A 32 mm ball screw turns at up to 2,000 rpm inside a hollow steel push rod of 40 mm bore, and when the rod is drawn in, some 530 mm of screw stands free beyond the nut and could whip against the rod. This piece steadies the free end, which is a plain pin 20 mm in diameter and 25 mm long with an M8 thread in its face, while the rod slides over it at 333 mm/s. Nobody can reach it to grease it once the cylinder is closed, and six cylinders to a machine make 72 a year.

Without grease, and with a steel tube sliding and turning round it, the piece should be a plastic that runs dry and does not score the bore. I choose acetal, turned from bar.

At 39.5 mm outside it has 0.25 mm of play all round. It touches only when the screw's end wanders, which matters because at 2,000 rpm its surface moves at π × 0.0395 × 33.3 = 4.1 m/s, too fast for steady dry rubbing.

The bore is 20.05 mm, an easy push onto the pin. The length is 25.2 mm, 0.2 mm more than the pin, so a washer under an M8 screw grips the bush and not the pin's end. The bush then turns with the screw, and wear falls on its outside, not in its bore. The edges are chamfered so that the rod slides on easily at assembly.

The model, in FreeCAD:

```python
"""Tip bush."""

import FreeCAD as App
import Part
from FreeCAD import Vector

EDGE = 0.8
SCREW_END_D = 20
TIP_L = 25
ROD_BORE = 40

height = TIP_L + 0.2
outside = Part.makeCylinder((ROD_BORE - 0.5) / 2, height)
inside = Part.makeCylinder((SCREW_END_D + 0.05) / 2, height)
bush = outside.cut(inside)

# The rims of both ends, outside and in the bore
rims = [e for e in bush.Edges if isinstance(e.Curve, Part.Circle)]
bush = bush.makeChamfer(EDGE, rims)

result = bush
Part.show(result)
```
